On the back of a parachute-landed aircraft, a lid covers the folded landing airbag: it must stay shut in flight, against up to about 18 N of suction at 33 m/s, and come away by itself when the bag fills, staying bonded to the bag's crown. The opening is 160.4 x 168.4 mm with 8 mm corners in a gently curved skin, with a ledge 1.3 mm below the outer surface that reaches 9 mm in under the lid; from its centre, the tray below has a 6 x 3 mm magnet at each of (±72, ±76), with its upper face 4.2 mm below the outer surface, in the floor of a 10 mm well that passes the ledge; the post round each well is 13 mm across. Make 120 a year, flush outside and light, since the lid travels with the bag.

Screws or a catch would have to be released before the bag could open the lid. Magnets let go by themselves, so the lid only needs four of them opposite those in the tray.

It is printed in PA12, 1.2 mm thick and 160 x 168 mm, with a 0.2 mm gap all round. The print follows the curved back and includes the magnets' seats, so there is no tool to pay for.

Each seat is a 9 mm boss with a bore of 6.4 mm, 3 mm deep, for a bonded 6 x 3 magnet. The boss ends 4.2 mm below the outer surface, exactly where the tray's magnet begins, so each pair meets face to face with no gap to weaken the pull.

The lid rests on its magnets, 0.1 mm clear of the ledge. Held only at its corners, a flat plate of this size and thickness would bow nearly 30 mm under 18 N, and the back's gentle curve does not surely keep it flush. So a rib 3 mm wide and 8 mm deep runs along each side, 1 mm inside the ledge and ending 16 mm short of the lid's edges to clear the tray's posts. With these four alone the middle would still bow nearly 4 mm, so a fifth of the same section crosses it from side to side. Reckoned as flat, with 1.7 GPa for PA12, the ribs then bend by 0.8 mm and the plate between them by 0.7 mm, which makes 1.5 mm at most.

The five ribs add 16 g. Their lower edges are sanded round, because the bag presses on them. The airbag's designer is asked to fold the bag clear of them: each takes 8 mm of its height, and the rear one ends only 3 mm above the tray's floor. Whether four pairs hold 18 N and still release cleanly is to be tested.

The part in build123d (millimetres):

```python
"""Airbag lid, drawn in its place on the aircraft: x along the span, y aft from the nose face, z up from the thrust line.

The opening's centre is at x = 0, y = 464. This lid has magnets at its corners where other covers have screws.
"""

import math
from bisect import bisect
from collections import namedtuple
from functools import cache
from build123d import *

UPPER = 1
RIGHT = 1
DEPTH_AT = (0.06, 0.25, 0.55, 0.85)  # shares of the chord at which a row gives its depths
ROWS = [  # inside of the skins: x; y and z of the leading and trailing edge; four depths below the chord; four heights above it
    (0, -32, 843, 0, -20, 36, 48, 47, 24, 39, 78, 92, 37),
    (30, -1, 840, 0, -20, 35, 47, 46, 24, 41, 77, 91, 37),
    (70, 42, 828, 1, -21, 31, 45, 42, 22, 40, 72, 88, 35),
    (130, 97, 801, 4, -21, 25, 38, 36, 19, 35, 65, 80, 31),
    (210, 150, 757, 7, -20, 19, 28, 28, 14, 29, 55, 66, 23),
    (300, 201, 736, 7, -18, 16, 21, 24, 10, 24, 45, 49, 14),
    (400, 256, 738, 6, -17, 14, 21, 22, 9, 21, 37, 33, 9),
    (500, 311, 749, 5, -16, 13, 21, 20, 9, 19, 33, 27, 7),
    (620, 376, 779, 4, -16, 12, 20, 19, 9, 17, 30, 24, 6),
    (1800, 1048, 1193, 4, 0, 3, 5, 4, 2, 5, 9, 7, 2),
]
SKIN = 0.5
PRINT_PLAY = 0.4  # on the diameter of a printed seat
Hatch = namedtuple("Hatch", "side corners between margin thread frame_t", defaults=(8, 3, 2.7))  # corner screws, further screws on each side, edge distance, thread, thickness of its frame
STOUT_FRAME_T = 3.2
CHUTE_LID = Hatch(UPPER, ((-128, 590), (128, 590), (128, 754), (-128, 754)), (0, 0, 0, 0), 8, 0, STOUT_FRAME_T)
AIRBAG_LID = Hatch(UPPER, ((-72, 388), (72, 388), (72, 540), (-72, 540)), (0, 0, 0, 0), 8, 0)
COVER_T = 1.2
LEDGE = 9
LAP = 4.5
MID_COVER = SKIN - COVER_T / 2
Seat = namedtuple("Seat", "head clear pad pad_d boss_d boss_end")
SEATS = {3: Seat(6.72, 3.4, 2.8, 7, 11, 8), 6: Seat(13.44, 6.6, 5, 11, 20, 14)}  # ISO 10642 heads, and brass inserts of d + 1
POST_D, POST_HOLE, COVER_RIB = 9, 6, (3, 4)  # posts that carry units; width and depth of a cover's rib
LID_LEAF = 20
MAGNET_D = 6
MAGNET_T = 3
AIRBAG_RIB = (3, 8, 16)  # width and depth of the airbag lid's ribs; those along its sides end so far short of its edges
UP = (Align.CENTER, Align.CENTER, Align.MIN)
DOWN = (Align.CENTER, Align.CENTER, Align.MAX)


@cache
def row_slopes():
    """Slopes of a fair curve through the rows: level on the centre line, straight from the last row but one."""
    steps = [b[0] - a[0] for a, b in zip(ROWS, ROWS[1:])]
    rates = [[(v - u) / h for u, v in zip(a, b)] for a, b, h in zip(ROWS, ROWS[1:], steps)]
    slopes = [[1] + [0] * 12, *rates[1:], rates[-1]]
    for _ in range(30):
        for k in range(1, len(ROWS) - 2):
            a, b = steps[k - 1], steps[k]
            slopes[k] = [(3 * (b * p + a * q) - b * s - a * t) / (2 * (a + b)) for p, q, s, t in zip(rates[k - 1], rates[k], slopes[k - 1], slopes[k + 1])]
    return slopes


@cache
def row(x):
    """The row at any x, without its x."""
    k = min(bisect([r[0] for r in ROWS], abs(x)), len(ROWS) - 1)
    h = ROWS[k][0] - ROWS[k - 1][0]
    t = (abs(x) - ROWS[k - 1][0]) / h
    ends = zip(ROWS[k - 1], ROWS[k], row_slopes()[k - 1], row_slopes()[k])
    return [(1 + 2 * t) * (1 - t) ** 2 * a + t * (1 - t) ** 2 * h * p + t * t * (3 - 2 * t) * b + t * t * (t - 1) * h * q for a, b, p, q in ends][1:]


def chord_y(x, share):
    lead, trail = row(x)[:2]
    return lead + (trail - lead) * share


def profile(x, s, side):
    """y and z on the section at x; s is the root of the share of the chord."""
    lead, trail, z0, z1, *depths = row(x)
    u = s * s
    depth = sum(d * s * (1 - u) / (math.sqrt(a) * (1 - a)) * math.prod((u - b) / (a - b) for b in DEPTH_AT if b != a) for a, d in zip(DEPTH_AT, depths[4:] if side == UPPER else depths[:4]))
    return lead + (trail - lead) * u, z0 + (z1 - z0) * u + side * depth


def normal(x, s, side):
    (ya, za), (yb, zb), (yc, zc), (yd, zd) = profile(x - 0.05, s, side), profile(x + 0.05, s, side), profile(x, s - 1e-4, side), profile(x, s + 1e-4, side)
    n = ((yb - ya) * (zd - zc) - (zb - za) * (yd - yc), -0.1 * (zd - zc), 0.1 * (yd - yc))
    return [side * v / math.hypot(*n) for v in n]


def s_at(x, y):
    lead, trail = row(x)[:2]
    return math.sqrt(min(max((y - lead) / (trail - lead), 1e-6), 1))


def height(x, y, side, out=0.0):
    s = s_at(x, y)
    return profile(x, s, side)[1] + (out / normal(x, s, side)[2] if out else 0)


def spaced(a, b, count):
    return [a + (b - a) * k / count for k in range(count + 1)]


def fair(points):
    return Edge.make_spline([Vector(p) for p in points], parameters=spaced(0, 1, len(points) - 1))


def closed(*parts):
    """A wire through curves and corner points, joined by straight lines."""
    ends = [(p @ 0, p @ 1) if isinstance(p, Edge) else (Vector(p), Vector(p)) for p in parts]
    lines = [Edge.make_line(a[1], b[0]) for a, b in zip(ends, ends[1:] + ends[:1])]
    return Wire([edge for p, line in zip(parts, lines) for edge in ((p, line) if isinstance(p, Edge) else (line,))])


def place(origin, z_dir=(0, 0, 1), x_dir=None, hand=RIGHT):
    """A place on the right side, or its twin on the left."""
    origin, z_dir = (Vector(hand * v.X, v.Y, v.Z) for v in (Vector(origin), Vector(z_dir).normalized()))
    x_dir = Vector(x_dir or ((1, 0, 0) if abs(z_dir.X) < 0.9 else (0, 1, 0)))
    x_dir = Vector(hand * x_dir.X, x_dir.Y, x_dir.Z)
    return Plane(origin, x_dir - z_dir * x_dir.dot(z_dir), z_dir).location


def on_skin(x, y, side, out=SKIN, hand=RIGHT):
    """A place on a skin, with z pointing out."""
    return place((x, y, height(x, y, side, out)), normal(x, s_at(x, y), side), hand=hand)


def chordwise(x, y0, y1, side, out, count=10):
    return [(x, y, height(x, y, side, out)) for y in (chord_y(x, s * s) for s in spaced(s_at(x, y0), s_at(x, y1), count))]


def layer(box, side, out0, out1=None):
    """Over the box (x0, x1, y0, y1): what lies between two distances from the mould line, or all that lies inside the first."""
    x0, x1, y0, y1 = box
    sections = []
    for x in spaced(x0, x1, max(round((x1 - x0) / (8 if x0 < 100 else 20)), 4)):
        lead = chord_y(x, 0) + 6
        face = chordwise(x, (y0 + lead + math.hypot(y0 - lead, 8)) / 2, y1, side, out0)
        back = [fair(chordwise(x, face[0][1], y1, side, out1)[::-1])] if out1 is not None else [(x, y1, -120 * side), (x, face[0][1], -120 * side)]
        sections.append(closed(fair(face), *back))
    return Solid.make_loft(sections)


def turned(outline):
    """A round piece from its half section, as (diameter, z) corners."""
    with BuildPart() as part:
        with BuildSketch(Plane.XZ):
            Polygon(*[(d / 2, z) for d, z in outline], align=None)
        revolve(axis=Axis.Z)
    return part.part


def hatch_outline(hatch, grow=0.0, hand=RIGHT):
    """A cover seen from above: its corner screws with their margin all round."""
    with BuildSketch() as outline:
        Polygon(*[(hand * x, y) for x, y in hatch.corners][::hand], align=None)
        offset(amount=hatch.margin + grow, kind=Kind.ARC if hatch.margin + grow > 0 else Kind.INTERSECTION)
    return outline.sketch


def hatch_box(hatch):
    xs, ys = zip(*hatch.corners)
    reach = hatch.margin + LAP + 4
    return min(xs) - reach, max(xs) + reach, min(ys) - reach - 4, max(ys) + reach + (LID_LEAF + 6 if hatch is CHUTE_LID else 0)


def hatch_screws(hatch, hand=RIGHT):
    sides = zip(hatch.corners, hatch.corners[1:] + hatch.corners[:1], hatch.between)
    return [on_skin(x, y, hatch.side, hand=hand) for a, b, n in sides for x, y in zip(spaced(a[0], b[0], n + 1)[:-1], spaced(a[1], b[1], n + 1))] if hatch.thread else []


def hatch_inserts(hatch, hand=RIGHT):
    return [spot * Pos(0, 0, -SEATS[hatch.thread].pad) for spot in hatch_screws(hatch, hand)]


def countersink(thread, length):
    seat = SEATS[thread]
    return turned([(0, 1), (seat.head + 2, 1), (seat.clear, (seat.clear - seat.head) / 2), (seat.clear, -length), (0, -length)])


def through(sketch):
    """A sketch seen from above, as a body that reaches through the whole aircraft."""
    return Compound([Solid.extrude(face.moved(Pos(0, 0, -130)), (0, 0, 260)) for face in sketch.faces()])


def inside(hatch):
    """All that lies inward of the middle of a cover's wall; it trims what stands on the cover."""
    return layer(hatch_box(hatch), hatch.side, MID_COVER)


def cover_rib(hatch):
    """A rib that runs round just inside the frame's ledge and its bosses."""
    def within(more):
        with BuildSketch() as area:
            add(hatch_outline(hatch, -LEDGE - 1 - more))
            with Locations(*[(spot.position.X, spot.position.Y) for spot in hatch_screws(hatch)]):
                Circle(SEATS[hatch.thread].boss_d / 2 + 3 + more, mode=Mode.SUBTRACT)
        return area.sketch

    with BuildPart() as rib_:
        add(layer(hatch_box(hatch), hatch.side, MID_COVER, -COVER_RIB[1]))
        add(through(within(0) - within(COVER_RIB[0])), mode=Mode.INTERSECT)
    return rib_.part


def cover_plate(hatch, posts=(), ribbed=False, thick=COVER_T):
    """A flush cover with a pad under each countersink, and posts (x, y, top) with holes for inserts."""
    seat = SEATS.get(hatch.thread)
    with BuildPart() as cover:
        add(layer(hatch_box(hatch), hatch.side, SKIN, SKIN - thick))
        add(through(hatch_outline(hatch)), mode=Mode.INTERSECT)
        if seat:
            with Locations(*hatch_inserts(hatch)):
                Cone(seat.pad_d / 2, seat.pad_d / 2 + seat.pad - COVER_T / 2, seat.pad - COVER_T / 2, align=UP)
            with Locations(*hatch_screws(hatch)):
                add(countersink(hatch.thread, seat.pad + 1), mode=Mode.SUBTRACT)
        if ribbed:
            add(cover_rib(hatch))
        if posts:
            with BuildPart() as stand:
                with Locations(*posts):
                    Cylinder(POST_D / 2, 60, align=DOWN)
                    Hole(2, POST_HOLE)
                add(inside(hatch), mode=Mode.INTERSECT)
    return cover.part


MAGNETS = [on_skin(x, y, UPPER, SKIN - COVER_T - MAGNET_T) for x, y in AIRBAG_LID.corners]  # the face at which each pair meets

with BuildPart() as lid:
    add(cover_plate(AIRBAG_LID))
    with BuildPart():  # a rib along each side, clear of the tray's ledge and posts, and one across the middle
        wide, deep, short = AIRBAG_RIB
        width, length = (b - a + 2 * AIRBAG_LID.margin for a, b in zip(*AIRBAG_LID.corners[::2]))
        inset = 2 * (LEDGE + 1) + wide
        with Locations((0, sum(y for _, y in AIRBAG_LID.corners) / 4)):
            with GridLocations(width - inset, 0, 2, 1):
                Box(wide, length - 2 * short, 260)
            with GridLocations(0, length - inset, 1, 2):
                Box(width - 2 * short, wide, 260)
            Box(width - inset, wide, 260)
        add(layer(hatch_box(AIRBAG_LID), UPPER, MID_COVER, SKIN - COVER_T - deep), mode=Mode.INTERSECT)
    with Locations(*MAGNETS):
        Cylinder(MAGNET_D / 2 + 1.5, MAGNET_T + COVER_T / 2, align=UP)
        Cylinder((MAGNET_D + PRINT_PLAY) / 2, MAGNET_T, align=UP, mode=Mode.SUBTRACT)

result = lid.part
```
